A 40 mm loudspeaker, 22 g, lies face up under a clock's deck on a foam gasket. Two of these parts hold its rim, one at each side, so we need 60,000 a year.

Take the axis of the screw boss as datum, with z 0 at the boss's free end and x toward the speaker. The boss is ABS, 5.2 mm across, cored for a 2.6 mm tapping screw that comes from below. The speaker's centre is at x 25.5. Its rim is a ring 2.5 mm wide, and the ring's underside is at z 4. The part must press on that ring only and stay off the cone's frame inside it. It has to keep the gasket squeezed for years, indoors, while the speaker shakes.

The rim's edge lies 25.5 − 20 = 5.5 mm from the screw and 4 mm above the boss. A small angle bridges both: a flat tab under the boss, and a lip turned up 4 mm against the ring.

The lip stands from 6.0 to 6.8 mm. It is 7 mm wide and straight while the rim is round, so I check its corners: there the rim's edge is at 5.8 mm, and the whole lip still bears on the ring.

I use 0.8 mm galvanised steel, since a plastic tab would creep under the gasket's steady push. At 60,000 a year a progressive die pierces the 2.8 mm hole, bends the lip and parts the piece from the strip. The inner bend radius equals the sheet's thickness. A 3.5 mm tail behind the screw gives the tab a heel on the boss.

The model, in CadQuery:

```python
"""Speaker clamp. A tab on its screw at the origin, its lip turned up against the speaker's rim."""

import cadquery as cq

CLEAR = 2.8
DECK = 35
BASE_WALL = 2.5
SPEAKER_RIM = 2.5
CLAMP_Z = 26
CLAMP_T, CLAMP_W, CLAMP_REACH, CLAMP_TAIL, CLAMP_H = 0.8, 7, 6.8, 3.5, DECK - BASE_WALL - SPEAKER_RIM - CLAMP_Z

height, t = CLAMP_H, CLAMP_T
clamp = (
    cq.Workplane("XZ")
    .polyline([
        (-CLAMP_TAIL, -t),
        (CLAMP_REACH, -t),
        (CLAMP_REACH, height),
        (CLAMP_REACH - t, height),
        (CLAMP_REACH - t, 0),
        (-CLAMP_TAIL, 0),
    ])
    .close()
    .extrude(CLAMP_W / 2, both=True)
    .edges(cq.selectors.NearestToPointSelector((CLAMP_REACH, 0, -t)))
    .fillet(2 * t)
    .edges(cq.selectors.NearestToPointSelector((CLAMP_REACH - t, 0, 0)))
    .fillet(t)
    .cut(cq.Workplane("XY").circle(CLEAR / 2).extrude(-t))
)

result = clamp
```
